This part closes the front of a travelling carriage and carries its oil distributor. It bolts flat against a spacer block with two M8 screws, 90 mm apart on a level line. Take the midpoint between them as datum, x toward the carriage, y up.

Two end buffers, 63 mm across, run in behind it at y −85 and −285 when the carriage reaches its stop. They pass 5 mm behind the mounting plane, so nothing may stick out at the back, and the part should cover them both from the front. When the carriage meets them, they lie from x 7 to 70. The drive's gearbox stands beside the part from x 79 on.

The distributor, 110 mm tall, 25 wide and 0.2 kg, stands upright at x −55, y −185 on two M5 screws 84 mm apart. Its five outlets point toward +x and end at x −25. Their 4 mm oil lines then have to turn to the back of the carriage. Two per machine, 40 a year.

With 5 mm free behind, the part has to be a plain flat plate with no nuts or screw ends at the back. I use 12 mm S235. That gives the M5 screws a full thread inside the plate, and keeps it stiff where it hangs 345 mm below its two screws.

It is 154 mm wide and 380 high. The lower edge is 28 mm below the lower buffer, so both are covered, except for a 19 mm strip of the lower one that shows in the window. To cover that too, the window's lower edge must come up by 20 mm, to y −252.5; the lowest outlet is still almost 40 mm above it.

The oil lines go through a window, 60 by 135 mm, from x 0 to 60. It starts 25 mm beyond the outlets, so each line can leave its valve straight before it bends. Its corners are rounded to 10 mm. The height leaves room to sort the five lines above one another behind the plate.

Outline, window and 9 mm fixing holes are laser-cut, the M5 holes drilled and tapped. It is zinc plated.

CAD program (CadQuery, mm):

```python
"""Manifold plate."""

import cadquery as cq


def grid(xs, ys):
    return [(x, y) for x in xs for y in ys]


def pair(half, middle=0):
    return (middle - half, middle + half)


def shifted(points, by):
    return [(x + by[0], y + by[1]) for x, y in points]


CLEAR = {5: 5.5, 6: 6.6, 8: 9, 10: 11, 12: 13.5, 16: 17.5, 20: 22, 24: 26}
MANIFOLD_SCREWS = pair(42)  # the distributor's two screws, from its middle
MANIFOLD_PLATE, MANIFOLD_PLATE_T, MANIFOLD_PLATE_AT = (154, 380), 12, (-528, 30)
MANIFOLD_AT, OIL_WINDOW, OIL_WINDOW_AT = (-580, 0), (60, 135), (-495, -20)
STANDOFF_AT = (-525, 185)
STANDOFF_SCREWS = grid(pair(45), [0])

MANIFOLD_FIXING = shifted(STANDOFF_SCREWS, STANDOFF_AT)


def make_manifold_plate():
    """The brief's datum, midway between the M8 screws, is at x -525, y 185 here. The oil lines pass through its window to the back of the carriage."""
    window = (
        cq.Workplane("XY")
        .box(*OIL_WINDOW, 2 * MANIFOLD_PLATE_T)
        .edges("|Z")
        .fillet(10)
        .translate((*OIL_WINDOW_AT, 0))
    )
    holes = (
        cq.Workplane("XY")
        .pushPoints(MANIFOLD_FIXING)
        .circle(CLEAR[8] / 2)
        .extrude(MANIFOLD_PLATE_T, both=True)
        .pushPoints(shifted(grid([0], MANIFOLD_SCREWS), MANIFOLD_AT))
        .circle(5 / 2)
        .extrude(MANIFOLD_PLATE_T, both=True)
    )
    return (
        cq.Workplane("XY")
        .box(*MANIFOLD_PLATE, MANIFOLD_PLATE_T)
        .edges("|Z")
        .fillet(6)
        .translate((*MANIFOLD_PLATE_AT, 0))
        .cut(window)
        .cut(holes)
    )


result = make_manifold_plate()
```
